Four identical bearing eyes sit on the back of each fireplace door: two on the hinge pins, two on the latch rod. That makes 4,000 a year.

Pins and rod are 12 mm steel. Take their axis as datum. The door's plate, 4 mm steel, has its inner face 12 mm in front of the axis. Its edge flange is 11.5 mm outboard, with a 4 mm inside bend radius between them. Inboard, the rope's channel begins at 32.5 mm. The hinge pins offer 12 mm of straight length. At the hinge, a fixed door stop begins 10.5 mm behind the axis and 10 mm inboard, and the door turns 95 degrees past it.

The worst load is 360 N on the lower rod bearing, pulling straight away from the door's plate. There an 18 mm coil spring also presses 200 N on the eye's flat face. At the upper rod bearing a latch hook passes the same 200 N to the eye's top face, and sweeps over it close to the door's plate. A window for the hook's tail opens the plate there, from 6 mm inboard of the axis outward, behind the top 7 mm of the eye's thickness. Expect heat, no oil and some dust.

One shape can serve all four places, turned over for the other side of the door. It is cut from 8 mm S235, drilled, deburred and welded to the door's plate. The hole is kept free of paint.

The hole is 12.3 mm, which gives 0.3 mm of play for heat and dust. The eye around it has a 10.5 mm radius, so the 18 mm spring bears fully on its face and 1 mm stays free to the edge flange. The thinnest wall is 4.35 mm. If it takes half of the 360 N, it sees 180 / (4.35 x 8) = 5 MPa.

The pull tries to peel the lug off the plate. Its foot therefore runs 28 mm inboard, joined to the eye by a sloping web, and ends 4.5 mm before the rope's channel. At the upper rod bearing only the inner 22 mm of the foot have plate behind their full thickness. There the lug is welded with 3 mm fillets along its underside and its inboard end, as a bead on top would stop the hook. The outboard corner is chamfered 4 mm to clear the door's bend.

CAD program (FreeCAD, mm):

```python
"""Lug."""

import math
import FreeCAD as App
import Part
from FreeCAD import Vector


def sin(degrees):
    return math.sin(math.radians(degrees))


def cos(degrees):
    return math.cos(math.radians(degrees))


def polar(r, degrees):
    return r * cos(degrees), r * sin(degrees)


DOOR_Y = -39
DOOR_T = 4
DOOR_BACK = DOOR_Y + DOOR_T
AXIS_Y = -23
LUG_T = 8
LUG_R = 10.5
LUG_FOOT = 28
PLAY = 0.3
ROD_D = 12

back = DOOR_BACK - AXIS_Y
points = [
    Vector(-LUG_R, 0, 0),
    Vector(-LUG_R, back + DOOR_T, 0),
    Vector(DOOR_T - LUG_R, back, 0),
    Vector(LUG_FOOT, back, 0),  # the long foot spreads the load into the door
    Vector(LUG_FOOT, back + DOOR_T, 0),
    Vector(*polar(LUG_R, 52), 0),
]
arc = Part.Arc(points[-1], Vector(0, LUG_R, 0), points[0]).toShape()
outline = Part.Wire(Part.makePolygon(points).Edges + [arc])
lug = Part.Face(outline).extrude(Vector(0, 0, LUG_T))
lug = lug.cut(Part.makeCylinder((ROD_D + PLAY) / 2, LUG_T))

result = lug
Part.show(result)
```
